Stacked 116 or 232 high between two brackets, this sheet forms both the magnetic stator and the outer wall of a servo motor, in oil mist and coolant, which varnish and paint on the finished stack keep out. From the axis: an eight-pole rotor of 70.4 mm turns inside with 0.6 mm of air; twelve coils are wound in place by a 2.2 mm needle; insulators have four 1.8 mm pegs at radius 53.4; the brackets are eight-sided, 129.6 mm across flats; and four M5 tie bolts and four 6.35 mm steel bars, to which the stack is welded and of which two opposite ones locate the brackets, alternate at radius 63.5 in the corners. Iron losses must stay low at 4,000 rpm, or 267 Hz, and about 7 million sheets are used yearly.

At 267 Hz a solid core would overheat, so the stator is built from 0.5 mm silicon steel. Seven million a year means a progressive stamping die, and every hole then comes free.

The bore is 71.6 mm. Twelve teeth, 9.5 mm wide, end in 15.6 mm shoes that leave 3 mm mouths for the needle. Slot floors are square to the teeth, so coils lie flat against them.

The outside follows the brackets. Bolts and bars sit in the corners, where the iron is widest and the flux needs it least. About 2.9 mm of metal remains between a bar hole and the flats. Bar holes are 6.38 mm, only 0.03 over the bar, because the bars align the bore with the brackets. Bolt holes have 0.8 mm of room.

Only four pegs are used, but I punch a 2.2 mm hole behind all twelve teeth. The peg holes then weaken no phase more than another. Flats, bolts and bars still differ from phase to phase, but over 10 mm of yoke is left inside them, more than a tooth's width, so it matters little.

The part in FreeCAD (millimetres):

```python
"""Stator lamination 130."""

import math
import FreeCAD as App
import Part
from FreeCAD import Vector

CLEAR = {2.5: 2.9, 3: 3.4, 4: 4.5, 5: 5.5, 6: 6.6}
SLOTS = 12
SHEET = 0.5
PEG_HOLE = 2.2
CORE_70 = dict(bore=35.8, shoe=37.8, shoe_w=15.6, root=49.5, floor=50.9, tooth=9.5, peg=53.4)
FRAME_130 = dict(body=129.6, tie_r=63.5, tie=5, bar=6.35)
TIE_ANGLE, BAR_ANGLE = 22.5, 67.5
BAR_PLAY = 0.03
CORNER = 2  # of the octagons


def polar(r, degrees):
    return Vector(r * math.cos(math.radians(degrees)), r * math.sin(math.radians(degrees)), 0)


def circle_of(r, count, first=0):
    return [polar(r, first + k * 360 / count) for k in range(count)]


def octagon(size, radius=CORNER):
    points = circle_of(size / 2 / math.cos(math.pi / 8), 8, 22.5)
    plate = Part.Face(Part.makePolygon(points + points[:1])).extrude(Vector(0, 0, SHEET))
    corners = [e for e in plate.Edges if e.BoundBox.ZLength > SHEET / 2]
    return plate.makeFillet(radius, corners)


def tooth_ring(c):
    """Everything inside the yoke: the bore and the twelve slots."""
    step = 360 / SLOTS
    half = math.radians(step / 2)
    tip = math.sqrt(c["bore"]**2 - (c["shoe_w"] / 2)**2)
    # The inside of the yoke: square to each tooth, and flat across each needle lane
    lane = (c["floor"] - c["root"] * math.cos(half)) / math.sin(half)
    side = [(tip, c["shoe_w"] / 2), (c["shoe"], c["shoe_w"] / 2), (c["shoe"], c["tooth"] / 2),
            (c["root"], c["tooth"] / 2), (c["root"], lane)]

    edges = []
    for k in range(SLOTS):
        here = App.Rotation(Vector(0, 0, 1), k * step)
        after = App.Rotation(Vector(0, 0, 1), (k + 1) * step)
        points = [here.multVec(Vector(x, y, 0)) for x, y in side]
        points += [after.multVec(Vector(x, -y, 0)) for x, y in reversed(side)]
        edges += [Part.LineSegment(a, b).toShape() for a, b in zip(points, points[1:])]
        end = after.multVec(Vector(tip, c["shoe_w"] / 2, 0))
        edges.append(Part.Arc(points[-1], polar(c["bore"], (k + 1) * step), end).toShape())
    return Part.Face(Part.Wire(edges)).extrude(Vector(0, 0, SHEET))


def peg_points(c):
    """A hole behind every tooth, out in the yoke where its flux parts, so that these holes are the same for all three phases."""
    return circle_of(c["peg"], SLOTS)


def holes(radius, points):
    return [Part.makeCylinder(radius, SHEET + 2, p - Vector(0, 0, 1)) for p in points]


def stator_sheet(c, f):
    cuts = [tooth_ring(c)]
    cuts += holes(CLEAR[f["tie"]] / 2 + 0.15, circle_of(f["tie_r"], 4, TIE_ANGLE))
    cuts += holes((f["bar"] + BAR_PLAY) / 2, circle_of(f["tie_r"], 4, BAR_ANGLE))
    cuts += holes(PEG_HOLE / 2, peg_points(c))
    return octagon(f["body"]).cut(cuts)


result = stator_sheet(CORE_70, FRAME_130)
Part.show(result)
```
